A robot's cable harness, 41 mm thick in its sleeve, rises through the turning floor joint. It is held once below the joint and once above it, and twists by up to a half turn each way between the two places.

What the clamp must do:
- hold the harness against a flat steel face, so that the twist stays between the two places;
- fasten to two M6 threads, 96 mm apart, one on each side of the harness;
- leave no edge that can cut the sleeve, over millions of small movements;
- come off from the front with one tool.

Each robot needs two, which makes 3,000 a year.

A saddle over the harness with two feet does this in one piece, with a strip of rubber under it. It is laser-cut from 2.66 mm DC01 and folded four times on the brake. The opening is square, 41 by 41 mm, because straight folds need no special tool. A bare harness touches the mounting face, both sides and the top, but nothing squeezes it: 41 mm in an opening of 41 mm leaves no grip, and the twist can slip through. A strip of 2 mm rubber, 60 mm wide and 135 mm long, therefore goes with each saddle, once round the sleeve under it. This makes the harness 45 mm thick there, so that the screws squeeze it by 4 mm, and the rubber stands out 4 mm at each end, between the sleeve and the saddle's edges. The harness gives way into the corners of the square, which have room for it: a round of 45 mm takes 1,590 mm² of the opening's 1,680. The strip is a part of its own, and the model below is the saddle alone.

The saddle is 52 mm wide, to spread its grip along the sleeve. The feet reach 58 mm to each side and have 6.6 mm holes at ±48, in line with the threads and open to a key from the front.

The inner bend radius is 3 mm. The piece is small enough to be tumbled, which takes the sharpness off every cut edge before paint.

The part in CadQuery (millimetres):

```python
"""Base clamp."""

import cadquery as cq

CLEAR = {6: 6.6}  # ISO 273

BASE_BUNDLE_D = 41  # the bare sleeve; 2 mm of rubber round it makes 45, which the saddle squeezes by 4
SADDLE_SPAN = 96

length = 116
width = 52
t = 2.66
radius = 3

d = BASE_BUNDLE_D
inner = d / 2
outer = d / 2 + t

sheet = (
    cq.Workplane("XZ")
    .polyline([
        (-length / 2, 0), (-inner, 0), (-inner, d), (inner, d), (inner, 0), (length / 2, 0),
        (length / 2, t), (outer, t), (outer, d + t), (-outer, d + t), (-outer, t), (-length / 2, t),
    ])
    .close()
    .extrude(width / 2, both=True)
)

# Insides of the bends, then their outsides
sheet = (
    sheet.edges("|Y")
    .filter(lambda e: abs(e.Center().x) < outer + 1 and t / 2 < e.Center().z < d + t / 2)
    .fillet(radius)
)
sheet = (
    sheet.edges("|Y")
    .filter(lambda e: abs(e.Center().x) < outer + 1 and not t / 2 < e.Center().z < d + t / 2)
    .fillet(radius + t)
)

result = (
    sheet.copyWorkplane(cq.Workplane("XY", origin=(0, 0, t)))
    .pushPoints([(SADDLE_SPAN / 2, 0), (-SADDLE_SPAN / 2, 0)])
    .hole(CLEAR[6])
)
```
